Ground plates for a crawler's steel track, 350 mm wide, are needed at 5,760 a year. Each bolts to a pair of links whose seats reach 58 mm from the chain's middle. Measured from midway between the link's joints, the four M12 bolts sit 18 mm toward one joint, 43 mm out on each side, and 18 mm toward the other, 38 mm out.

The joints are 135 mm apart and lie 36 mm behind the seat. The chain must bend back by 8° over a stone, and stones should not fall between neighbouring plates. One end of a plate may have to carry 8 kN alone. Mud carried in by the sprocket must get out, and crews sometimes bolt on a rubber pad for roads.

The end load acts 117 mm outside the links, a moment of 0.94 kN m. A flat 8 mm plate would see about 650 MPa. Two grousers, 23 mm high and running the full width, give grip and act as ribs; they bring the stress to about 170 MPa.

Dies pay at this number, so the shoe is forged from 23MnB4 with 6° draft and hardened to 40 HRC. One edge is a flat tail. The other is a lip raised by 11 mm, which laps the next tail by 1 mm with 3 mm between them, so the joint is covered and can still bend back.

An oval hole of 36 × 24 mm in the middle lets mud out, and two 21 mm holes, 113 mm to each side, take a pad. These are punched while the forging is hot. The four 12.5 mm bolt holes are drilled, as they must match the links.

The tail runs straight across, without notches over the links. A notch 24 mm wide and 6 mm deep would leave 5 mm open past the lip, and small stones could fall through onto the links. The links don't need one: the plain tail still passes them by 5 mm when the chain is bent back by 8°.

The part in build123d (millimetres):

```python
"""Shoe."""

import functools
import math
from build123d import *

PITCH = 135
FORGE_DRAFT = 6
SHOE_BOLTS = [(-18, 43), (18, 38)]  # along and across, mirrored on the other link
SHOE_BOLT_HOLE = 12.5
SHOE_W, SHOE_T, GROUSER_H = 350, 8, 23
GROUSER_X, GROUSER_TIP, GROUSER_BASE = 48, 9, 21
SHOE_TAIL, SHOE_LIP, LIP_RISE = 66, 70, 11
PAD_HOLE_D, PAD_HOLE_Y = 21, 113
MUD_HOLE = (36, 24)


@functools.cache
def shoe_forging():
    # Two grousers, a flat tail and a raised lip that laps the next shoe. Forged, for want of a rolling mill
    top, lean = SHOE_T + GROUSER_H, math.tan(math.radians(FORGE_DRAFT))
    tip, base = GROUSER_TIP / 2, GROUSER_BASE / 2
    with BuildPart() as shoe:
        with BuildSketch(Plane.XZ) as section:
            Polygon((-SHOE_TAIL, 0), (GROUSER_X, 0), (GROUSER_X + LIP_RISE, LIP_RISE), (SHOE_LIP, LIP_RISE), (SHOE_LIP - SHOE_T * lean, LIP_RISE + SHOE_T),
                    (GROUSER_X + (tip + base) / 2, LIP_RISE + SHOE_T), (GROUSER_X + tip, top), (GROUSER_X - tip, top), (GROUSER_X - base, SHOE_T),
                    (base - GROUSER_X, SHOE_T), (tip - GROUSER_X, top), (-tip - GROUSER_X, top), (-base - GROUSER_X, SHOE_T), (SHOE_T * lean - SHOE_TAIL, SHOE_T), align=None)
            fillet([v for v in section.vertices() if v.Y > 0 and not (v.Y == LIP_RISE and v.X == SHOE_LIP)], 3)
        extrude(amount=SHOE_W / 2, both=True)
        with BuildSketch(Plane.YZ):
            Trapezoid(SHOE_W, 2 * top, 90 - FORGE_DRAFT, align=(Align.CENTER, Align.MIN))
        extrude(amount=PITCH, both=True, mode=Mode.INTERSECT)
        # The holes for a rubber pad and the mud hole are punched hot
        with BuildSketch():
            with GridLocations(0, 2 * PAD_HOLE_Y, 1, 2):
                Circle(PAD_HOLE_D / 2)
            SlotOverall(*MUD_HOLE)
        extrude(amount=SHOE_T + 1, taper=-FORGE_DRAFT, mode=Mode.SUBTRACT)
    return shoe.part


with BuildPart() as shoe:
    add(shoe_forging())
    with BuildSketch():
        with Locations(*[(x, way * y) for x, y in SHOE_BOLTS for way in (1, -1)]):
            Circle(SHOE_BOLT_HOLE / 2)
    extrude(amount=SHOE_T, mode=Mode.SUBTRACT)

result = shoe.part
```
